In a gel cabinet's plinth, one part must carry the mains parts and rear sockets, and draw out backward for service. Positions: x from the centreline (right seen from the front), y backward, with the plinth's rear face at 286.2, z above the bench.

- Plinth: floor at z 21.2; rear opening x ±178, z 28 to 84; M4 threads in the rear face at (±190, 40) and (±190, 82). A deck closes it at z 92.
- Mains inlet: body 27.1 x 47.1 at (−148, 57).
- Control board: 220 x 136, underside at z 36, rear edge 2 mm inside the rear face.
- Rear sockets, axes at z 44.1: round, up to 12.5 mm, at x −93, −71, −11 and 82; 12 mm square at −48; a 52 mm wide D-sub at 27.
- Also a 12 V supply, 78 x 51, and a choke, 150 x 41, ahead of the board.
- Fixings in the shelf, at (x, y): board, M3, at (−108, 155), (−108, 277), (98, 155), (98, 277) and (−8, 245); supply, M3 from below, at (52.5, 95) and (107.5, 95); choke, M4, at (−161, 80) and (−23, 80); earth studs, M4, at (−163, 120) and (−163, 195); cable tie mounts at (−132, 160) and (−60, 118).
- Fixings in the panel: inlet, M3, at x −168 and −128, z 57; M3 flange screws at z 44.1, 10 mm to each side of the socket at x −48 and 11 mm to each side of the one at 82.
- About 1 kg in all, plus the push of plugs.
- Exposed metal must be earthed.
- 1,500 a year.

Everything has to come out together, so panel and shelf are one piece of 1.21 mm steel, laser cut, bent and powder coated. One earthed sheet then carries these mains parts, with two holes for earth studs.

The panel is 406 mm wide and laps the opening by 25 mm at each side and 7 mm at the top. A plug's push therefore goes into the plinth's rear face. The shelf is 352 mm wide, which leaves 2 mm a side in the 356 mm opening, and about 230 mm deep.

The shelf's front lip reaches 6.8 mm down to the plinth's floor and carries the front end. To take the unit out, one draws it back 40 mm, then lifts it 8 mm so that the lip clears the sill. The 40 mm bring the inlet, 32 mm deep with its tabs, out of the opening, where it has only 3.4 mm of room above it. With 10 N spread over the shelf, 10 x 230/8 = 288 N mm, which stays under 5 MPa.

The inlet's cut-out is 27.5 x 47.5 mm, the D-sub's 54 x 11, and the round sockets have 13 mm holes.

The part in build123d (millimetres):

```python
"""Socket panel. The rear panel, bent forward into a shelf whose front lip stands on the plinth's floor."""

from build123d import *

CUT = Mode.SUBTRACT
AFT = (0, 1, 0)
PCB = 1.6
T = 1.21
BEND, LAP = 2 * T, 16
BREAK = 0.3  # brushed off the edges of panels that a hand meets and that are too large to tumble
SHORT_EDGE = 20  # shorter edges, at the panel's rounded corners, are brushed too but drawn square
FOOT_H = 20
PLINTH_W = 205
PLINTH_TOP = 92
DEEP = 285
REAR = DEEP + T
SHELF_W, SHELF_Y, SHELF_Z = 176, 56, FOOT_H + 8
BOARD_Z = SHELF_Z + 8
SOCKETS = {"Lens socket": 82, "Serial socket": 27, "Trigger socket": -11, "USB socket": -48, "Camera socket": -71, "Sync socket": -93}
SOCKET_Z = 6.5
INLET_X = -148
INLET_Z = 57


def at(x, y, z, way=(0, 0, 1), across=None):
    """A place whose z axis points along way: out of the work, for a screw."""
    return Location(Plane((x, y, z), x_dir=across, z_dir=way))


def box(x0, x1, y0, y1, r=0):
    return [(x0, y0, r), (x1, y0, r), (x1, y1, r), (x0, y1, r)]


def outline(points, grow=0):
    """A face through corners (x, y, radius); a point without a radius is the middle of an arc."""
    if sum(p[0] * q[1] - p[1] * q[0] for p, q in zip(points, points[1:] + points[:1])) < 0:
        points = points[:1] + points[:0:-1]
    ring = points + points[:1]
    wire = Wire([Edge.make_line(p[:2], q[:2]) if len(q) == 3 else Edge.make_three_point_arc(p[:2], q, ring[k + 2][:2])
                 for k, (p, q) in enumerate(zip(ring, ring[1:])) if len(p) == 3])
    face = Face(wire.offset_2d(grow, Kind.INTERSECTION) if grow else wire)
    for x, y, r in (p for p in points if len(p) == 3 and p[2]):
        face = face.fillet_2d(r + grow, [face.vertices().sort_by_distance((x, y, 0))[0]])
    return face


def slab(points, z0, z1, plane=Plane.XY, grow=0):
    return Solid.extrude(plane.offset(z0) * outline(points, grow), plane.z_dir * (z1 - z0))


def holes(places, d, long=16):
    return [p * Solid.make_cylinder(d / 2, long, Plane.XY.offset(-long / 2)) for p in places]


def strip(path, z0, z1, plane, t=T):
    """Sheet bent along a path, with the metal on its left, from z0 to z1 across."""
    ways = [(Vector(q) - Vector(p)).normalized() for p, q in zip(path, path[1:])]
    near, far = [], []
    for p, a, b in zip(path, ways[:1] + ways, ways + ways[-1:]):
        turn, out = a.cross(b).Z, Vector(p) + Vector(0, 0, 1).cross(a + b) * t / (1 + a.dot(b))
        near.append((*p, 0 if a is b else 2 * t if turn > 0 else t))
        far.append((out.X, out.Y, 0 if a is b else t if turn > 0 else 2 * t))
    return slab(near + far[::-1], z0, z1, plane)


def sheet(parts, *cuts):
    """One blank: its panels and flanges, less the openings and holes."""
    with BuildPart() as part:
        add(parts)
        for cut in cuts:
            add(cut, mode=CUT)
    return part.part


def broken(blank, edge, t=T):
    """A blank with its cut edges broken on both sides; an edge of 0 leaves it as it is cut."""
    rim = [e for face in blank.faces() if any(abs(e.length - t) < 0.001 for e in face.edges()) for e in face.edges()]
    return blank.chamfer(edge, None, [e for e in rim if rim.count(e) == 1 and e.length > SHORT_EDGE]) if edge else blank


def clear(*names, d=4.5):
    return holes([p for name in names for p in PLACES[name]], d, 14)


def seats(host):
    """The holes of what is pressed into a piece."""
    return [hole for name, (where, d) in PRESSED_IN.items() if where == host for hole in holes(PLACES[name], d, 8)]


# The places of this part's screws and pressed-in pieces aren't in this list: the brief gives them.
P = PLACES = {name: [Pos()] for name in ("Plinth", "Socket panel", "Deck", "Front plate", "Right wall", "Left wall", "Roof", "Back plate", "Slider guide", "Mast", "Camera arm",
                                         "Camera channel", "Door plate", "Tray", "Drawer plate", "Cover", "Reflector", "UV glass", "Glass frame", "Glass pad", "Glass joint",
                                         "Sill rail", "Jamb plate", "Stay", "Stay bracket", "Front bead", "Rear bead", "Floor bead")}
PRESSED_IN = {  # the piece that each is pressed into, and its hole
    "Foot nut": ("Plinth", 8.7), "Plinth nut": ("Plinth", 5.4), "Earth stud": ("Plinth", 4), "Board standoff": ("Socket panel", 4.2), "Inlet nut": ("Socket panel", 4.2),
    "Shelf nut": ("Socket panel", 5.4), "Shelf mount": ("Socket panel", 5.4), "Panel stud": ("Socket panel", 4), "Clip standoff": ("Deck", 7.1), "Deck stud": ("Deck", 4),
    "Front nut": ("Front plate", 5.4), "Wall nut": ("Wall", 5.4), "Switch standoff": ("Right wall", 4.2), "Wall mount": ("Right wall", 5.4), "Roof nut": ("Roof", 5.4),
    "Back nut": ("Back plate", 5.4), "Back mount": ("Back plate", 5.4), "Mast nut": ("Mast", 5.4), "Knob nut": ("Camera arm", 8.7), "Guide stud": ("Camera arm", 6),
    "Door nut": ("Door plate", 4.2), "Stay stud": ("Stay", 4), "Drawer nut": ("Drawer plate", 4.2),
    "Tray nut": ("Tray", 5.4), "Cut-out nut": ("Tray", 4.2), "Tray mount": ("Tray", 5.4), "Reflector standoff": ("Tray", 7.1), "Tray stud": ("Tray", 4)}
edge = BREAK

z = BOARD_Z + PCB + SOCKET_Z
openings = {"Serial socket": (54, 11, 3), "USB socket": (13, 13, 1)}
cuts = [box(x - w / 2, x + w / 2, z - h / 2, z + h / 2, r) for name, x in SOCKETS.items() if name in openings for w, h, r in [openings[name]]]
cuts.append(box(INLET_X - 13.75, INLET_X + 13.75, INLET_Z - 23.75, INLET_Z + 23.75, 2))  # IEC C14 inlet with switch
shelf = [strip([(SHELF_Y + T, SHELF_Z), (REAR + T, SHELF_Z), (REAR + T, INLET_Z)], -SHELF_W, SHELF_W, Plane.YZ),
         strip([(SHELF_Y, FOOT_H + T), (SHELF_Y, SHELF_Z), (SHELF_Y + LAP, SHELF_Z)], LAP - SHELF_W, SHELF_W - LAP, Plane.YZ)]

result = sheet([broken(slab(box(2 - PLINTH_W, PLINTH_W - 2, SHELF_Z + BEND, PLINTH_TOP - 1, 2), -REAR - T, -REAR, Plane.XZ), edge), *shelf], [slab(c, -REAR - T, -REAR, Plane.XZ) for c in cuts],
             holes([at(x, REAR, z, AFT) for name, x in SOCKETS.items() if name not in openings], 13), clear("Panel screw"), clear("Supply screw", "Flange screw", d=3.4), seats("Socket panel"))
```
